On a sheet loader, each suction cup hangs from an air cylinder that stands upright on a horizontal steel arm. This piece lets the cylinder be clamped to the arm.

Requirements:
- The arm is a tube 80 mm wide and 40 mm high with 4 mm walls. It can be bored to suit.
- The cylinder's neck, M20 x 1.5 and 54 mm long, passes down through the arm. A nut 30 mm across flats and 10 mm high goes on from below.
- The cylinder pushes and pulls with 415 N, hundreds of times a shift, and carries 14 kg. It must not work loose.
- The nut may be tightened to about 20 kN.
- Three per machine, 360 a year.

A nut tightened across a hollow tube bends its 4 mm walls inward, and the joint then loosens. A solid ring between the cylinder and the nut takes the clamping force instead.

It is turned from S235 bar, which welds well to the arm, and is exactly as long as the arm is high, 40 mm, so both ends lie flush. The 21 mm bore clears the neck by 0.5 mm all round. The outside is 31.9 mm, for a 32 mm hole through the arm, so all but the nut's corners bears on the ring and not on the thin wall.

Its section is π/4 x (31.9² - 21²) = 453 mm², so 20 kN presses it with 44 MPa, well within S235.

The part in CadQuery (millimetres):

```python
"""Cup sleeve."""

import cadquery as cq

ARM_H = 40
CUP_SLEEVE = (21, 32)


def bearing_ring(inside, outside, wide):
    return cq.Workplane("XY").circle(outside / 2).circle(inside / 2).extrude(wide)


result = bearing_ring(CUP_SLEEVE[0], CUP_SLEEVE[1] - 0.1, ARM_H)
```
